- Opens, throttles and shuts one sample line by a quarter turn, and stays where it is left.
- Datum: where the plug's axis crosses the 2 mm sample passage; the handle's side is positive.
- Seat, in a PP barrel 11.5 across: 8.0 in diameter at +5.5, 7.6 at -5, each ±0.042. Behind it a 6.8 lip ends at -6.5.
- Barrel's front face, at +5.5: two opposite notches, each 135° wide and 2 deep, for end stops. Seen from the handle, each runs anticlockwise from square to the passage.
- Identical stopcocks stand every 19.5 along the axis. A flange lies 14.5 below it.
- Torque wanted: 20 to 150 N mm, with silicone oil allowed.
- Methanol, acetonitrile, ethanol, water.
- 12,000 a year.

HDPE slides well on PP, stands the solvents and moulds cheaply in these numbers.

The plug has a tapered band from -3 to +5.5 mm, 0.1 mm larger than the seat, and seals on it up to the notches' floor at +3.5 mm. On oil I estimate about 100 N mm when new. With the plug also held to ±0.042 mm, the fit runs from 0.016 to 0.184 mm tight, so the extremes fall outside the wanted torque, at about 16 and 184 N mm. That is the weak point, to be settled by trying moulded pairs.

Two 45° lugs in the 135° notches give 90° of travel. A 7.4 mm bead snaps past the 6.8 mm lip and keeps the plug in.

Overall length is 18.5 mm, 1 mm less than the spacing. The T handle spans 27 mm, so it clears the flange by 1 mm when upright, and the 2 mm cross hole lies along it. Coring from both ends leaves about 1.7 mm of wall round the band and the hub, but the neck has only 0.9 mm, the handle's bar is 3.2 mm thick and the web, 4.4 mm deep, is about 3 mm thick beside the cross hole. The web may sink under the seal, so the moulded pairs must be checked for that too.

The part in FreeCAD (millimetres):

```python
"""Stopcock plug. Tapered plug, cored from both ends; the cross hole lies along the T handle."""

import math

import FreeCAD as App
import Part
from FreeCAD import Vector

BORE = 2  # sample passage
BARREL_D, BARREL_BACK, BARREL_FRONT = 11.5, -6.5, 5.5
SEAT_BIG, SEAT_SMALL, SEAT_END = 8, 7.6, -5
BAND_END, PLUG_TIGHT = -3, 0.1  # the plug runs on a film of silicone oil, and bears only round its cross hole; tools lapped to match
LIP_D, BEAD_D, BEAD_L, PLUG_PLAY = 6.8, 7.4, 1.3, 0.2
STOPS = (0, 180)
STOP_ANGLE = 45
STOP_H = 1.8
HANDLE_SPAN, HANDLE_T, HANDLE_H = 27, 3.2, 5
PLUG_WEB, PLUG_WALL, CORE_D, HUB_CORE = 2.2, 1.6, 4.4, 7.8  # cored from both ends, up to a web round the cross hole

AXIS = Vector(0, 0, 1)


def turned(points):
    """Round piece from (diameter, height) pairs."""
    corners = [Vector(d / 2, 0, h) for d, h in points]
    half = Part.Face(Part.makePolygon(corners + corners[:1]))
    return half.revolve(Vector(0, 0, 0), AXIS, 360)


def handle_outline(z, inset):
    """Round hub with a slot-shaped bar across it, drawn in by inset."""
    corner_r = 1
    hub_r, bar_r, fillet_r = BARREL_D / 2 - inset, HANDLE_T / 2 - inset, corner_r + inset
    end_x = (HANDLE_SPAN - HANDLE_T) / 2
    # centre of the fillet between hub and bar
    reach = BARREL_D / 2 + corner_r
    cy = HANDLE_T / 2 + corner_r
    cx = math.sqrt(reach**2 - cy**2)
    tx, ty = cx * hub_r / reach, cy * hub_r / reach
    mid = math.radians(225) + math.atan2(cy, cx) / 2
    mx, my = cx + fillet_r * math.cos(mid), cy + fillet_r * math.sin(mid)

    edges = []
    for s in (1, -1):
        def at(x, y):
            return Vector(s * x, s * y, z)

        edges += [
            Part.Arc(at(end_x, -bar_r), at(end_x + bar_r, 0), at(end_x, bar_r)).toShape(),
            Part.LineSegment(at(end_x, bar_r), at(cx, bar_r)).toShape(),
            Part.Arc(at(cx, bar_r), at(mx, my), at(tx, ty)).toShape(),
            Part.Arc(at(tx, ty), at(0, hub_r), at(-tx, ty)).toShape(),
            Part.Arc(at(-tx, ty), at(-mx, my), at(-cx, bar_r)).toShape(),
            Part.LineSegment(at(-cx, bar_r), at(-end_x, bar_r)).toShape(),
        ]
    return Part.Wire(edges)


bead, top = BARREL_BACK - PLUG_PLAY, BARREL_FRONT + HANDLE_H
neck = LIP_D - 2 * PLUG_PLAY
band = SEAT_SMALL + (SEAT_BIG - SEAT_SMALL) * (BAND_END - SEAT_END) / (BARREL_FRONT - SEAT_END)

handle = Part.makeLoft([handle_outline(BARREL_FRONT, 0),
                        handle_outline(top, HANDLE_H * math.tan(math.radians(1)))], True, True)
body = turned([(0, bead - BEAD_L), (neck - 0.2, bead - BEAD_L), (BEAD_D, bead - 0.3), (BEAD_D, bead), (neck, bead), (neck, BAND_END),
               (band + PLUG_TIGHT, BAND_END), (SEAT_BIG + PLUG_TIGHT, BARREL_FRONT), (0, BARREL_FRONT)])
lugs = []
for start in STOPS:
    lug = Part.makeCylinder(BARREL_D / 2, STOP_H, Vector(0, 0, BARREL_FRONT - STOP_H), AXIS, STOP_ANGLE)
    lugs.append(lug.rotated(Vector(0, 0, 0), AXIS, start))
plug = handle.multiFuse([body] + lugs).removeSplitter()

plug = plug.cut(turned([(0, PLUG_WEB), (CORE_D, PLUG_WEB), (CORE_D + 0.2, BARREL_FRONT + PLUG_WALL), (HUB_CORE, BARREL_FRONT + PLUG_WALL),
                        (HUB_CORE + 0.2, top), (0, top)]))
plug = plug.cut(turned([(0, -PLUG_WEB), (CORE_D, -PLUG_WEB), (CORE_D + 0.2, bead - BEAD_L), (0, bead - BEAD_L)]))
floors = (-PLUG_WEB, PLUG_WEB, BARREL_FRONT + PLUG_WALL)
plug = plug.makeFillet(0.5, [e for z in floors for e in plug.Edges if abs(e.CenterOfMass.z - z) < 0.01])
plug = plug.cut(Part.makeCylinder(BORE / 2, BARREL_D, Vector(-BARREL_D / 2, 0, 0), Vector(1, 0, 0)))

result = plug
Part.show(result)
```
